One cap design should close four bearing bores on a robot arm, 1,200 a year.

Measure inwards from the outer face of the bore. The bore is 85 mm. In three places the cap also holds the outer ring of a tapered roller bearing, which begins 12 mm in, through a 1 mm shim that sets the preload; the thrust is up to 6 kN. A shaft's nut or head, 58 mm across, stands in the middle there, and the shaft comes out to 1 mm beyond the face at most. In the fourth place the cap only closes the bore, round a 65 mm nut that ends level with the face.

Three M8 threads lie on a 110 mm circle. The bearing is greased from outside, and fitters must get the cap off after years in dust. The arm carries no counterweight.

A spigot of 84.95 mm reaches 11 mm into the bore, which leaves exactly the 1 mm for the shim. It is hollow, 72 mm inside and 14 mm deep, so the floor stands 3 mm outside the bore's face: clear of the 65 mm nut and 2 mm clear of the shaft's end.

The flange is 132 mm across and 11 mm thick. The 6 kN acts about 16 mm inside the three screws, 2 kN to each. Some 30 mm of full flange beside each sunk head carries that and bends at about 53 MPa. 6061-T6 yields at about 240 MPa, so aluminium is enough, at a third of steel's weight on an arm that its motors must lift. At these numbers 6061 bar is simply turned.

A raised centre 66 mm across gives the M8 grease nipple 14 mm of thread. Screw heads are sunk 5 mm. Two M6 threads between them jack the cap off, because a close spigot that has sat in dust can't be pulled by hand. The cap is painted with the arm's colour.

CAD program (FreeCAD, mm):

```python
"""Pivot cap. z runs outwards from the spigot's inner end; the bore's outer face lies at z = 11."""

import math
import FreeCAD as App
import Part
from FreeCAD import Vector

SLIP = 0.05  # play of spigots, taken off the shaft
CLEAR = {3: 3.4, 4: 4.5, 5: 5.5, 6: 6.6, 8: 9, 10: 11, 12: 13.5, 16: 17.5, 20: 22}
COUNTERBORE = {6: 11, 8: 15, 10: 18, 12: 20, 16: 26, 20: 36}
DOWN = Vector(0, 0, -1)


def polar(r, angle):
    return r * math.cos(math.radians(angle)), r * math.sin(math.radians(angle))


def circle_z(pcd, count, z, start=0):
    return [Vector(*polar(pcd / 2, start + 360 * k / count), z) for k in range(count)]


def revolved(points):
    """The solid of an outline (diameter, z) about z."""
    corners = [Vector(d / 2, 0, z) for d, z in points]
    face = Part.Face(Part.makePolygon(corners + corners[:1]))
    return face.revolve(Vector(0, 0, 0), Vector(0, 0, 1), 360)


def drilled(points, d, depth, through=False):
    """What drills take away, downwards from their mouths."""
    length = depth + (2 if through else 1)
    return [Part.makeCylinder(d / 2, length, p - DOWN, DOWN) for p in points]


def counterbored(points, size, length, sunk):
    """Screw holes through length, with the heads sunk."""
    return drilled(points, CLEAR[size], length, True) + drilled(points, COUNTERBORE[size], sunk)


TAPER_BEARING = (45, 85, 32)  # ISO 355, 33209
CAP_SPIGOT = 12
CAP_PCD = 110
SHIM = 1  # between cap and cup, peeled to set the preload and to centre the link
CAP_NOSE = CAP_SPIGOT - SHIM
CAP_FACE, CAP_DOME = CAP_NOSE + 11, CAP_NOSE + 17
CHAMFER = 1.5
SPIGOT_D = TAPER_BEARING[1] - SLIP

PIVOT_CAP = revolved([
    # outside
    (SPIGOT_D - 2 * CHAMFER, 0),
    (SPIGOT_D, CHAMFER),
    (SPIGOT_D, CAP_NOSE),
    (132 - 2 * CHAMFER, CAP_NOSE),
    (132, CAP_NOSE + CHAMFER),
    (132, CAP_FACE - CHAMFER),
    (132 - 2 * CHAMFER, CAP_FACE),
    (66, CAP_FACE),
    (66, CAP_DOME - CHAMFER),
    (66 - 2 * CHAMFER, CAP_DOME),
    # inside
    (0, CAP_DOME),
    (0, 14),
    (72, 14),
    (72, CHAMFER),
    (72 + 2 * CHAMFER, 0),
])
PIVOT_CAP_HOLES = [
    *counterbored(circle_z(CAP_PCD, 3, CAP_FACE, 50), 8, CAP_FACE - CAP_NOSE, 5),
    *drilled([Vector(0, 0, CAP_DOME)], 8, CAP_DOME - 14, True),
    *drilled(circle_z(CAP_PCD, 2, CAP_FACE, 140), 6, CAP_FACE - CAP_NOSE, True),  # the last two are for jacking it off
]

result = PIVOT_CAP.cut(PIVOT_CAP_HOLES).removeSplitter()
Part.show(result)
```
